This cover closes the right side of a bench pump module, outside its steel case. In mm: x from the centre line, y from the rear, z from the bench.

- Case side at x 158. Base rim ends at z 17, top cover rim starts at z 186.2; both have inner faces at x 160. The top cover goes on last. No tools for this cover.
- Front cover meets it at y 422, flush at x 172.5. Two snap arms, 6.3 high, enter at z 69.6 and 133.6 and hook outward round an edge at x 164, 2.5 behind the joint. Pull: 60 N over four snaps.
- The front cover's finger pad, radius 19, lies in the side face at z 101.6.
- Solvent tubes are laid in from the front at z 168, through a slot 10 high. A plug with 2 mm beads, 5.8 behind the joint and 4.5 above and below centre, closes its front.
- Cooling air must reach case slots at y 192 to 257.
- Indoors, 4 to 55 °C; 2,000 a year.

No tools are allowed, so tabs hold the cover. They are 1.5 mm thick and reach 6 mm past its upper and lower edges, into the 2 mm space between case and rims. The lower tab drops behind the base rim, and the top cover then traps the upper one.

The cover is a shallow shell moulded in flame-retardant PC-ABS, with 2.5 mm walls and 1 degree of draft. It is open toward the case, so the mould pulls sideways.

Each snap hooks behind an opening in the front wall and pulls with up to 60 / 4 = 15 N. Ribs 1.5 mm thick stand above and below each opening and stiffen the wall there.

The tube slot runs 22 mm back and is open at the front, so tubes are laid in without threading their ends. Round notches take the plug's beads. A half-round notch of radius 19.3 mm clears the finger pad.

Seven openings of 6 × 4.7 mm in the rear end admit air to the 12 mm gap beside the case. They lie across the mould's pull, so a slide that draws to the rear forms them.

The part in CadQuery (millimetres):

```python
"""Right side cover."""

import cadquery as cq

DEPTH = 420
OUT = 172.5
FACE = 422
WALL, DRAFT, SHUT_OFF, LAND = 2.5, 1, 4, 3  # notches lean by SHUT_OFF, where the halves of the mould meet
SEAM, TAB, TAB_H = 158.1, 1.5, 6  # tabs that tuck behind the rims
SIDE_Z = (17.1, 186.1)
MID = sum(SIDE_Z) / 2
PAD_R = 19
SNAPS = (MID - 32, MID + 32)
SNAP_X = 164
TUBE_SLOT, SLOT_H, PLUG_SIZE = (400, 168), 10, (5.5, 11, 15)  # the slot's round end; it is open to the front edge
PLUG_Y, BEAD_Z = FACE - 0.3 - PLUG_SIZE[1] / 2, SLOT_H / 2 - 0.5
RIB_Y, POST_Y, RIB_Z = 398, 340, [MID + s * z for s in (-1, 1) for z in (21, 40)]  # inside the side covers
X = cq.Vector(1, 0, 0)


def at(point, way):
    """A workplane that faces along way (X or -X), with its x along +y."""
    return cq.Workplane(cq.Plane(point, (0, 1, 0), way))


def block(x, y, z):
    size = [b - a for a, b in (x, y, z)]
    return cq.Workplane("XY").box(*size, centered=False).translate((x[0], y[0], z[0]))


def rod(point, way, d, length, draft=0):
    return at(point, way).circle(d / 2).extrude(length, taper=draft)


def lug(point, way, w, h, length, r=0, draft=DRAFT):
    """A rectangle, w along y and h along z, extruded along way and narrowing by the draft."""
    if r:
        sketch = cq.Sketch().rect(w, h).vertices().fillet(r)
        return at(point, way).placeSketch(sketch).extrude(length, taper=draft)
    return at(point, way).rect(w, h).extrude(length, taper=draft)


def side_form(z, inset=0):
    form = lug(
        (SEAM, FACE / 2, sum(z) / 2),
        X,
        FACE - 2 * inset,
        z[1] - z[0] - 2 * inset,
        OUT - SEAM - inset,
        r=1 if inset else 2,
    )
    return form.faces(">X").edges().fillet(0.6 if inset else 1.5)


def side_shell(z, pad_r, low_tabs):
    body = side_form(z).cut(side_form(z, WALL))
    body = body.union(block((SEAM, SEAM + TAB), (3.5, DEPTH - 3.5), (z[1] - 1, z[1] + TAB_H)))
    for y in low_tabs:
        body = body.union(block((SEAM, SEAM + TAB), y, (z[0] - TAB_H, z[0] + 1)))
    body = body.cut(block((SEAM, 160.5), (0, LAND), (z[0] + WALL, z[1] - 5)))
    body = body.cut(rod((OUT - WALL - 0.3, FACE, sum(z) / 2), X, 2 * pad_r + 0.6, 3))  # finger notch
    pivot = (167.5, z[0] + 5)
    lobe = (
        cq.Workplane("XZ", origin=(pivot[0], 0.3, z[0]))
        .moveTo(-4.8, WALL - 0.1)
        .lineTo(-4.8, 0)
        .threePointArc((0, -4.8), (4.8, 0))
        .lineTo(4.8, WALL - 0.1)
        .close()
        .extrude(0.3 - LAND)
    )
    mark = (  # D-shaped pivot eye
        cq.Workplane("XZ", origin=(pivot[0], 0, pivot[1]))
        .moveTo(-3, -3.5)
        .lineTo(3, -3.5)
        .lineTo(3, 0)
        .threePointArc((0, 3), (-3, 0))
        .close()
        .extrude(-1)
    )
    body = body.union(lobe).cut(mark)
    return body.cut(block((pivot[0] - 1.2, pivot[0] + 1.2), (0, LAND), (pivot[1] - 1.5, pivot[1] + 1.5)))


def tube_slot(body):
    body = body.cut(lug((OUT, TUBE_SLOT[0] + 16, TUBE_SLOT[1]), -X, 32, SLOT_H + 0.1, WALL, r=4.9))
    for s in (-1, 1):  # notches for the beads of the plug
        body = body.cut(rod((OUT, PLUG_Y, TUBE_SLOT[1] + s * BEAD_Z), -X, 2.2, WALL))
    return body


def front_notches(body):
    """Catches of the front cover, and the openings beside the tube slot and the finger notch."""
    for z in SNAPS:
        body = body.cut(lug((SEAM, FACE - 1, z), X, 6, 7.4, SNAP_X - SEAM, draft=SHUT_OFF))
    for z in (MID, MID + 61):
        body = body.cut(lug((SEAM, FACE - 1, z), X, 8, 39, OUT - WALL - SEAM, draft=SHUT_OFF))
    return body


inside, deep = OUT - WALL, OUT - WALL - SEAM - TAB
side = side_shell(SIDE_Z, PAD_R, [(3.5, DEPTH - 3.5)])
for k in range(7):
    side = side.cut(block((162.3, 168.3), (0, LAND), (174.3 - 8.1 * k, 179 - 8.1 * k)))
side = side.union(lug((inside, RIB_Y, MID), -X, 1.5, SIDE_Z[1] - SIDE_Z[0] - WALL, deep))
for z in RIB_Z:
    side = side.union(lug((inside, (RIB_Y + FACE - 1) / 2, z), -X, FACE - 1 - RIB_Y, 1.5, deep - 1))
for z in RIB_Z[2:]:  # hollow posts
    side = side.union(rod((inside, POST_Y, z), -X, 5.5, deep, draft=DRAFT))
    side = side.cut(rod((inside - deep, POST_Y, z), X, 2.6, deep, draft=0.5))
side = tube_slot(side)
side = front_notches(side)

result = side
```
